A welding gun hangs in a small welded frame that swings 2.9 degrees about a pivot. This part is one of the frame's two sides; 400 are needed a year. Measure from the pivot axis, x forward and z up.

- Pivot boss: 42 mm spigot through the part, with a 54 mm collar welded to one face and a 54 mm ring to the other.
- Tie bar: butts against the inner face from x = -286 to -261 and z = -15 to -5. Its top alone may touch the stop above.
- Gun shelf: 8 mm thick, top at z = -110, butts against the inner face from x = -196 forward. It needs at least 80 mm of weld.
- Load: up to 920 N upward at x = -274, with the gun held fast at x = -152; separately, 900 N along the pivot axis at the boss.
- Room: a fixed plate stands 19 mm outside the inner face. Another fixed plate lies behind x = -227 below z = -105.
- Weld spatter, indoors.

The part joins three things in one plane, so a flat profile does it: laser-cut 8 mm S235, welded to its neighbours. That leaves 11 mm to the fixed plate outside.

The eye has a 31 mm radius, which leaves 4 mm round the 54 mm collar for a fillet weld. Its hole is 42.4 mm, loose enough to drop over the spigot in the jig.

The tail is 21.5 mm deep at its end and deepens toward the eye. The part's hardest load is sideways: 900 N x 85 mm, just ahead of the tab, on a section 56 mm deep and 8 mm thick gives about 130 MPa. The tail's top lies at z = -5.5, half a millimetre under the tie bar's top, so the plate can't touch the stop.

A tab reaches down to z = -128, 10 mm below the shelf, and gives it 86 mm of weld. It ends at x = -199, 28 mm ahead of the fixed plate; with the tail swung fully up, 22 mm is left.

The model, in CadQuery:

```python
"""Arm plate, drawn flat: x points forward, y is the brief's z (up), and z runs along the pivot axis."""

from math import acos, atan2, cos, degrees, hypot, radians, sin
import cadquery as cq

WELD_PLAY = 0.4  # a laser-cut hole is this much wider than what is welded into it
ARM_T = 8
EYE_R = 31
TAIL_END, TAIL_TOP, TAIL_BOTTOM = -286, -5, -27
TAB_REAR, TAB_FRONT, TAB_BOTTOM, TAB_ROOT, TAB_FILLET = -199, -110, -128, -38, 27
TIE_W = 25
TIE_PROUD = 0.5
BOSS_SPIGOT = 42


def polar(r, angle):
    return r * cos(radians(angle)), r * sin(radians(angle))


def tangent(point, centre, r, side):
    """Where a line from point touches a circle; side 1 is anticlockwise from the point as seen from the centre."""
    dx, dy = point[0] - centre[0], point[1] - centre[1]
    x, y = polar(r, degrees(atan2(dy, dx) + side * acos(r / hypot(dx, dy))))
    return centre[0] + x, centre[1] + y


def round_corners(body, corners):
    for point, r in corners:
        body = body.edges("|Z").edges(cq.selectors.NearestToPointSelector((*point, ARM_T / 2))).fillet(r)
    return body


tail, root = (TAIL_END + TIE_W, TAIL_TOP - TIE_PROUD), (TAB_FRONT, TAB_ROOT)
top, bottom = tangent(tail, (0, 0), EYE_R, -1), tangent(root, (0, 0), EYE_R, 1)
plate = (
    cq.Workplane("XY")
    .polyline([top, tail, (TAIL_END, tail[1]), (TAIL_END, TAIL_BOTTOM), (TAB_REAR, TAIL_BOTTOM), (TAB_REAR, TAB_BOTTOM), (TAB_FRONT, TAB_BOTTOM), root, bottom])
    .threePointArc((EYE_R, 0), top)
    .close()
    .extrude(ARM_T)
)
plate = round_corners(plate, [((TAB_REAR, TAIL_BOTTOM), TAB_FILLET), (root, TAB_FILLET)])
plate = round_corners(plate, [(corner, 2) for corner in ((TAB_REAR, TAB_BOTTOM), (TAB_FRONT, TAB_BOTTOM), (TAIL_END, TAIL_BOTTOM))])
plate = plate.faces(">Z").workplane(origin=(0, 0, 0)).hole(BOSS_SPIGOT + WELD_PLAY)

result = plate
```
